The working head of our snow machine swings through about 20° on two pivots, 340 mm apart. Each pivot needs a steel-to-bush seat, fixed in a 6 mm steel lug on the hull.

A 16 mm pin runs through it in two bought plastic bushes, one from each end. They measure 18 mm outside and have a flange 24 mm across and 1 mm thick; the sleeve behind the flange is 11 mm long. The head's arm straddles all this with 31 mm between its inner faces. The lug is centred in that gap and its end is rounded to 22.5 mm about the pin.

When one corner of the head hits a kerb, a pivot sees about 2,200 N across the pin. Snow and salt get in. We build 240 pivots a year.

A 6 mm lug is too narrow to carry two bushes, so the boss widens it to 27 mm. With a 1 mm flange at each end that makes 29 mm in the arm's 31 mm gap: 2 mm of end play in all, so the arm swings freely but the head can't wander far sideways.

I turn it from S235 bar because it is welded into the lug. The outside is 34 mm. That gives an 8 mm wall round the 18 mm bore, a full face behind the 24 mm flange, and still about 5 mm of lug round the boss.

The two sleeves fill 22 mm of the bore. At 2,200 N the bush pressure is 2,200 / (16 × 22) = 6 MPa, which is light for slow swinging. Chamfers of 0.5 mm at the bore lead the bushes in.

CAD program (CadQuery, mm):

```python
"""Pivot boss."""

import cadquery as cq

LEAD_IN = 0.5
BUSH_D = 18
BOSS_D = 34
BOSS_L = 27

result = (
    cq.Workplane("XY")
    .circle(BOSS_D / 2)
    .circle(BUSH_D / 2)
    .extrude(BOSS_L / 2, both=True)
    .faces("<Z or >Z")
    .edges()
    .chamfer(LEAD_IN)
)
```
